Between a sloping frame leg and the flat 5 mm foot plate on each hull, a survey catamaran needs a short upright piece that passes up to 451 N from the hull into the welded aluminium frame. With the middle of the foot's top as datum, the leg ends above it in a flat face 60 mm long fore and aft and 50 mm across, which rises outboard at 52° to the level; its upper edge is 57 above the foot and 15 outboard. It stands in salt spray, and 120 are needed a year.

Seen from above, the leg's end face covers 60 x 30.8 mm. A stock 60 x 30 box tube fits under it almost exactly, so all four walls of the stub meet the leg and can be welded all round.

The lower end is sawn square for the foot. The upper end is sawn at 52° to match the face, which makes the outboard wall 57 mm high and the inboard one 19.

With a 2 mm wall the tube has about 340 mm² of metal, so 451 N gives 1.3 MPa. Strength doesn't set the wall; I choose 2 mm because a thinner one is harder to weld to a 5 mm plate. 6063 is the usual alloy for such tube. It is powder-coated after welding, together with the frame.

CAD program (FreeCAD, mm):

```python
"""Fore stub, lying along X about the middle of its axis: the foot's top is at x = -18.9, the leg is toward +x, and +y is outboard."""

import math
import FreeCAD as App
import Part
from FreeCAD import Vector


def sin(degrees):
    return math.sin(math.radians(degrees))


def cos(degrees):
    return math.cos(math.radians(degrees))


def tan(degrees):
    return math.tan(math.radians(degrees))


PLATE = 5
TRACK = 395
HULL_TOP = 436
FRAME_TOP, SHOULDER, SLOPE = 580, 305, 38
BOX_WALL, BOX_CORNER = 2, 3
FORE_BEAM_W = 60
STUB = 30
LEG_RUN = (TRACK + STUB / 2 - SHOULDER) / cos(SLOPE)
STUB_LENGTH = FRAME_TOP - LEG_RUN * sin(SLOPE) - STUB / 2 / tan(SLOPE) - HULL_TOP - PLATE


def rounded_bar(w, h, length, x, radius):
    """Bar along X from x, with its long edges rounded."""
    bar = Part.makeBox(length, w, h, Vector(x, -w / 2, -h / 2))
    return bar.makeFillet(radius, [e for e in bar.Edges if e.BoundBox.XLength > length / 2])


def box_tube(w, h, length, mitre):
    """Box tube along X about the origin, sawn square at the start and by a mitre at the end."""
    rough = length + w * tan(mitre)
    outer = rounded_bar(w, h, rough, -length / 2, BOX_CORNER)
    inner = rounded_bar(w - 2 * BOX_WALL, h - 2 * BOX_WALL, rough, -length / 2, BOX_CORNER - BOX_WALL)
    reach = 2 * w
    low, high = length / 2 - reach * tan(mitre), length / 2 + reach * tan(mitre)
    waste = Part.Face(Part.makePolygon([
        Vector(low, -reach, -h),
        Vector(high, -reach, -h),
        Vector(high, reach, -h),
        Vector(low, -reach, -h),
    ])).extrude(Vector(0, 0, 2 * h))
    return outer.cut(inner).cut(waste)


result = box_tube(STUB, FORE_BEAM_W, STUB_LENGTH, 90 - SLOPE)
Part.show(result)
```
